An 18 mm conduit hangs in a loop from a motor that swings, and its fixed end needs an anchor inside the frame. Datum: floor level under the tilt axis, x to the rear, y across, z up.

The conduit comes from below into a gland with an M25 x 1.5 thread, 12 mm long, and a 29 mm hexagon. The gland stands upright at x = 350, y = -350, and seats at z = 462. Behind it runs a cross beam with its front face at x = 380; that face is flat from z = 412 to 478. A post occupies y = -395 and beyond. The cable goes on upward from the gland, over the beam.

If the loop snags, allow for a pull of 200 N. Grit and some spatter reach this spot. Make 120 a year.

The gland sits 30 mm in front of the beam, so a small shelf from the beam's face will hold it. I use 50 x 8 mm flat bar in S235, sawn to 55 mm and welded to the beam. Its top is at z = 470, still on the flat part of the face.

The M25 x 1.5 thread is cut in the plate itself. Eight millimetres gives five turns, so the gland needs no locknut above, where the cable leaves. The hole keeps 12.5 mm of metal at the front and at both sides. The hexagon clears the beam by 13 mm, which leaves room for a spanner.

A 200 N tug at 30 mm makes 6 N m at the weld, or 6 x 6,000 / (50 x 8²) = 11 MPa. The side edge stays 20 mm from the post.

The part in OpenSCAD (millimetres):

```openscad
// Gland plate.
//
// x is measured from the tilt axis, as in the brief. y = 0 here is the brief's y = -350, and z = 0, the plate's underside, is its z = 462.

$fn = 96;

KNEE_X = 300;
POST_D = 80;
BEAM_X = KNEE_X + POST_D;
CONDUIT_AT = [350, -350];
GLAND_PLATE_L = 55;
GLAND_PLATE_W = 50;
GLAND_PLATE_T = 8;

eps = 0.01;

module rod(d, z0, z1) {
    translate([0, 0, z0])
        cylinder(d = d, h = z1 - z0);
}

module block(x0, x1, y0, y1, z0, z1) {
    translate([x0, y0, z0])
        cube([x1 - x0, y1 - y0, z1 - z0]);
}

module plate() {
    difference() {
        block(BEAM_X - GLAND_PLATE_L, BEAM_X, -GLAND_PLATE_W / 2, GLAND_PLATE_W / 2, 0, GLAND_PLATE_T);
        translate([CONDUIT_AT[0], 0, 0])
            rod(25, -eps, GLAND_PLATE_T + eps);
    }
}

plate();
```
